Round the nose of a low towing robot runs a touch bumper, and this is the stiff piece behind its rubber edge. In mm from the floor midway between the drive wheels (x right, y rearward), the robot's cover is 600 wide with its front at y −450 and corners of radius 75; the bumper must stand ahead of it, wrap both corners, and fit between castor wheels that reach z 75 and the cover's foot at z 90. It hangs from two slide blocks, 36 by 24, above it at x ±105, y −412, each with two M5 screws 23 apart across the robot, moves back 6 mm, and must press two switch rollers at x ±96 with their fronts at y −397; a lamp hangs beneath on M3 screws at x ±38, y −440. At one corner it must bear a steady push of 330 N, the most that the tyres can give. One per robot, 150 a year.

With 15 mm of height between castor wheels and cover, the carrier is a flat plate: 6.35 mm aluminium, laser cut, its edges broken by a router because hands meet them.

The outline is a U, 608 mm wide, with its front at y −455 and outer corners of radius 80, so it leads the cover by 5 mm in front and 4 at the flanks. The flanks run back to y −165.

The front band is 26 mm deep. A push of 330 N at the corner acts 149 mm outside the point where the band leaves its support: 49 N m over 6.35 × 26²/6 = 715 mm³ is 69 N/mm², well inside what this alloy bears.

Two lobes reach back to y −400. They carry the slide blocks, and their straight rear edges stand just ahead of the switch rollers, so the plate works the switches without any further piece. The M5 and M3 holes are plain clearance holes.

CAD program (CadQuery, mm):

```python
"""Bumper carrier. x and y are the robot's; z counts from the plate's underside, which lies 81.65 above the floor."""

import cadquery as cq

SIDES = (1, -1)
HEAVY = 6.35
CLEAR = {3: 3.4, 4: 4.5, 5: 5.5, 6: 6.6, 8: 9}
BUMPER_X = 304
BUMPER_Y = -455
BUMPER_END = -165
BUMPER_R = 80
BUMPER_IN_X = 281
BUMPER_IN_Y = -429
LOBE_X = (50, 130)
LOBE_Y = -400
ROD_X = 105
ROD_BLOCK, ROD_BLOCK_SCREWS = (36, 24, 24), 23
LAMP_Y = -440
LAMP_SCREWS = 76


def pair(dx, dy=0, about=(0, 0)):
    return [(about[0] + s * dx / 2, about[1] + s * dy / 2) for s in (-1, 1)]


ROD_BLOCK_Y = LOBE_Y - ROD_BLOCK[1] / 2
ROD_BLOCK_BOLTS = [p for s in SIDES for p in pair(ROD_BLOCK_SCREWS, 0, (s * ROD_X, ROD_BLOCK_Y))]

half = [(BUMPER_X, BUMPER_Y, BUMPER_R), (BUMPER_X, BUMPER_END), (BUMPER_IN_X, BUMPER_END, 8), (BUMPER_IN_X, BUMPER_IN_Y, 55),
        (LOBE_X[1] + 25, BUMPER_IN_Y, 20), (LOBE_X[1], LOBE_Y, 5), (LOBE_X[0], LOBE_Y, 5), (LOBE_X[0], BUMPER_IN_Y, 8)]
corners = [*half, *((-c[0], *c[1:]) for c in half[::-1])]

carrier = cq.Workplane("XY").polyline([c[:2] for c in corners]).close().extrude(HEAVY)
for corner in corners:
    if len(corner) > 2:
        x, y, radius = corner
        carrier = carrier.edges(cq.selectors.NearestToPointSelector((x, y, HEAVY / 2))).fillet(radius)

carrier = (
    carrier.faces(">Z").workplane(origin=(0, 0, HEAVY))
    .pushPoints(ROD_BLOCK_BOLTS).hole(CLEAR[5])
    .faces(">Z").workplane(origin=(0, 0, HEAVY))
    .pushPoints(pair(LAMP_SCREWS, 0, (0, LAMP_Y))).hole(CLEAR[3])
)

result = carrier
```
